- Front wheel of a 9.3 kg robotic mower. It rolls in a fork that swivels freely.
- Axle: a fixed steel pin, 5.95 mm in diameter, 35 mm above the ground.
- Fork: inner faces 41 mm apart at the axle; its roof is 40 mm above the axle.
- The swivel axis is vertical, 20 mm ahead of the axle. The blade guard comes within 60 mm of that axis, and the wheel must pass it in every direction.
- Load: 300 N when the nose drops off a kerb onto one wheel; about 95 rpm in normal travel.
- Soft lawn, sand, wet cuttings; no greasing.
- It must turn on the spot without digging in.

The axle height fixes the diameter at 70 mm. For soft ground the tread is 36 mm wide, and it is crowned by 2.5 mm so that it pivots on its middle instead of scrubbing on its edges. Swivelling, its farthest corner sweeps √(52.5² + 18²) = 55.5 mm, inside the 60 allowed.

Polypropylene runs on a steel pin without grease and doesn't take up water. The wheel parts at the crown, so both halves draw freely. The bore also widens from the middle outward, from 6.24 to 6.6 mm.

The hub is 39.8 mm long and leaves 0.6 mm to the fork on each side, which keeps the wheel upright. A 3 mm web joins hub and rim, and six 2 mm ribs on each face carry the kerb shock between them.

The model, in build123d:

```python
"""Caster wheel, drawn lying on its side: z runs along the axle, and the origin is the middle of the wheel."""

import math
from build123d import *

DRAFT, SLIGHT = (math.tan(math.radians(angle)) for angle in (1, 0.55))  # mould draft on walls; on ribs, bosses and bores
CASTER_R = 35
CASTER_W = 36
FORK_GAP = 20.5
PIN_D = 6


def outline(plan, grow=0.0, z=0.0):
    """The closed outline through corners (x, y, radius), grown outward, at height z."""
    spots = [Vector(p[0], p[1], z) for p in plan]
    way = math.copysign(1, sum(a.X * b.Y - b.X * a.Y for a, b in zip(spots, spots[1:] + spots[:1])))
    corners = []
    for k, p in enumerate(spots):
        a, b = (p - spots[k - 1]).normalized(), (spots[(k + 1) % len(spots)] - p).normalized()
        turn = math.atan2(a.cross(b).Z, a.dot(b))
        p += Vector(a.Y + b.Y, -a.X - b.X).normalized() * (way * grow / math.cos(turn / 2))
        r = max(plan[k][2] + grow * way * math.copysign(1, turn), 0.3) if plan[k][2:] and plan[k][2] else 0
        run = r * abs(math.tan(turn / 2))
        corners.append((p - a * run, p + (b - a).normalized() * (r / math.cos(turn / 2) - r), p + b * run, r))
    edges = []
    for k, (start, middle, end, r) in enumerate(corners):
        if r:
            edges.append(Edge.make_three_point_arc(start, middle, end))
        edges.append(Edge.make_line(end, corners[(k + 1) % len(corners)][0]))
    return Wire(edges)


def prism(plan, z0, z1, grow=0.0, draft=0.0):
    """A plan raised from z0 to z1; it narrows by draft for each mm on the way."""
    if not draft:
        return Solid.extrude(Face(outline(plan, grow, z0)), (0, 0, z1 - z0))
    return Solid.make_loft([outline(plan, grow, z0), outline(plan, grow - draft * abs(z1 - z0), z1)], ruled=True)


def rib(a, b, t, z0, z1):
    """A drafted rib from a to b in plan, t thick at z0."""
    n = Vector(b[1] - a[1], a[0] - b[0]).normalized() * (t / 2)
    return prism([(p[0] + s * n.X, p[1] + s * n.Y) for p, s in ((a, 1), (b, 1), (b, -1), (a, -1))], z0, z1, 0, SLIGHT)


def join(*features):
    add(list(features))


half, hub = CASTER_W / 2, FORK_GAP - 0.6
with BuildPart() as wheel:
    with BuildSketch(Plane.XZ) as profile:
        with BuildLine():
            ThreePointArc((CASTER_R - 2.5, -half), (CASTER_R, 0), (CASTER_R - 2.5, half))
            Polyline((CASTER_R - 2.5, half), (CASTER_R - 4.4, half), (CASTER_R - 4.8, 1.5), (6.6, 1.5), (6.2, hub), (PIN_D / 2 + 0.3, hub), (PIN_D / 2 + 0.12, 0),
                     (PIN_D / 2 + 0.3, -hub), (6.2, -hub), (6.6, -1.5), (CASTER_R - 4.8, -1.5), (CASTER_R - 4.4, -half), (CASTER_R - 2.5, -half))
        make_face()
    revolve(profile.sketch, Axis.Z)
    with PolarLocations(0, 6):
        join(*(rib((5, 0), (CASTER_R - 3.5, 0), 2, 0, side * (half - 2)) for side in (1, -1)))

result = wheel.part
```
